In a carton lift, a chain wheel must run well inside the side wall with nothing beyond it, since cartons pass there. This fixed axle carries it from one end. Dimensions run outward from the chain's middle plane.

- Wheel: turns on two sealed ball bearings, 30 × 62 × 16 mm, side by side from −2 to +30. The outer rings turn.
- The wheel's hub reaches to +55, with a 54 mm bore beyond the bearings.
- Support: a 12 mm steel flange from +179 to +191, with a 35.3 mm hole. A wall lies flat behind it.
- Load across the axle, at the chain: 1.9 kN in service, 4.7 kN in a jam.
- The bearings must come off from the free end.
- 60 a year.

The load hangs 179 mm from the flange, so bending there decides the body. In a jam it is 4,700 × 179 = 841 N m. A plain 30 mm bar would see 317 MPa, close to the yield of S355. At 45 mm the stress falls to 94 MPa, and the body still clears the hub's 54 mm bore.

It is turned from S355, which also welds well to the flange. From the free end come a 29.99 mm seat for both bearings, with a circlip groove just outside them, then a 37 mm collar 3 mm long. The collar bears on the inner ring only and keeps the 45 mm body off the seal, which turns with the outer ring. As the inner rings stand still, a sliding fit is enough, and they pull off by hand.

A 35 mm spigot centres the stub in the flange and ends 2 mm short of its back, so the flange lies flat on the wall.

The part in FreeCAD (millimetres):

```python
"""Long stub."""

import FreeCAD as App
import Part
from FreeCAD import Vector

POST_WALL = 6
BEAM_W = 80
WIDTH = 1570
X_POST = WIDTH / 2
X_NEST = X_POST - POST_WALL
PLATE_T = 8
X_WALL = X_NEST - BEAM_W  # the side plates' outer face
X_PLATE = X_WALL - PLATE_T
X_INNER = 500
BEARING_W = 16
BEARING_AT = -2
BEARING_END = BEARING_AT + 2 * BEARING_W
STUB_SEAT = 29.99
SHAFT_GROOVE = (28.6, 1.6)
STUB_D, STUB_TIP, STUB_COLLAR, STUB_COLLAR_L, STUB_SPIGOT = 45, -7, 37, 3, 35
FLANGE_T = 12
X_FLANGE = X_PLATE - FLANGE_T


def half_section(points):
    """(radius, z) corners, for a revolve about z."""
    corners = [Vector(r, 0, z) for r, z in points]
    return Part.Face(Part.makePolygon(corners + corners[:1]))


# The outline runs from the tip to the spigot; z = 0 is the middle of the innermost chain.
tip, seat, body = STUB_TIP, STUB_SEAT / 2, STUB_D / 2
flange = X_FLANGE - X_INNER
shoulder = BEARING_END
steps = [(STUB_COLLAR / 2, shoulder), (STUB_COLLAR / 2, shoulder + STUB_COLLAR_L), (body, shoulder + STUB_COLLAR_L)]
spigot, end = STUB_SPIGOT / 2, flange + FLANGE_T - 2
outline = [(seat - 1, tip), (seat, tip + 1), (seat, shoulder), *steps, (body, flange), (spigot, flange), (spigot, end - 1), (spigot - 1, end)]

piece = half_section([(0, tip), *outline, (0, end)]).revolve(Vector(0, 0, 0), Vector(0, 0, 1), 360)

groove_d, groove_w = SHAFT_GROOVE
groove_base = Vector(0, 0, BEARING_AT - groove_w)
groove = Part.makeCylinder(STUB_D, groove_w, groove_base).cut(Part.makeCylinder(groove_d / 2, groove_w, groove_base))

result = piece.cut(groove)
Part.show(result)
```
